Near the tip of an opera-glass handle, a pearl grip meets a pearl end cap. We want a bright metal line between them, matching the milled edges elsewhere on the handle.

The datum is the grip's end face, 17.8 mm in diameter. A brass core tube, 9 mm outside, comes through the grip and stands 0.5 mm beyond that face. The cap is 17 mm across and has a flat underside; a spigot on it enters the tube's 7 mm bore. The cap must close down without touching the tube's end.

The joint is cemented during assembly of the grip and never opened. The part carries no working load, but fingers run over it, so it must not feel sharp. We use 1,000 a year, indoors.

A flat ring fills the joint. It has to be thicker than the 0.5 mm of tube that stands out, or the cap would rest on the tube and leave a gap. At 0.8 mm it clears the tube's end by 0.3 mm and still reads as a thin line.

The bore is 9.1 mm, so the tube centres the ring, with 0.05 mm all round for cement. The outside is 18 mm. That is 0.1 mm beyond the grip and 0.5 mm beyond the cap, so the metal shows from both sides.

I turn it from C360 brass, mill the edge and part it off to thickness. The edge has 68 slanted nicks, only 0.1 mm deep, which catch the light without feeling rough. Tumbling takes off the burrs before nickel plating.

CAD program (CadQuery, mm):

```python
"""End ring."""

from math import pi
import cadquery as cq

GAP = 0.1  # cement line round the core tube, on the diameter
NICK_PITCH, NICK_DEPTH, NICK_R, NICK_L, NICK_SLANT = 0.8, 0.1, 0.2, 1.3, 20  # milled edges
BAND_T = 0.8
END_RING_D = 18
CORE_D = 9


def milled_edge(d, z):
    """The slanted nicks that the knurl leaves round a narrow rim."""
    count = 4 * int(pi * d / NICK_PITCH / 4)
    nick = cq.Workplane("XY").cylinder(NICK_L, NICK_R).rotate((0, 0, 0), (1, 0, 0), NICK_SLANT).val()
    return (
        cq.Workplane("XY", origin=(0, 0, z))
        .polarArray(d / 2 + NICK_R - NICK_DEPTH, 180 / count, 360, count)
        .eachpoint(lambda loc: nick.moved(loc), True)
    )


def flat_ring(outside, inside, thickness):
    return cq.Workplane("XY").circle(outside / 2).circle(inside / 2).extrude(thickness)


outside = END_RING_D

result = flat_ring(outside, CORE_D + GAP, BAND_T).cut(milled_edge(outside, BAND_T / 2))
```
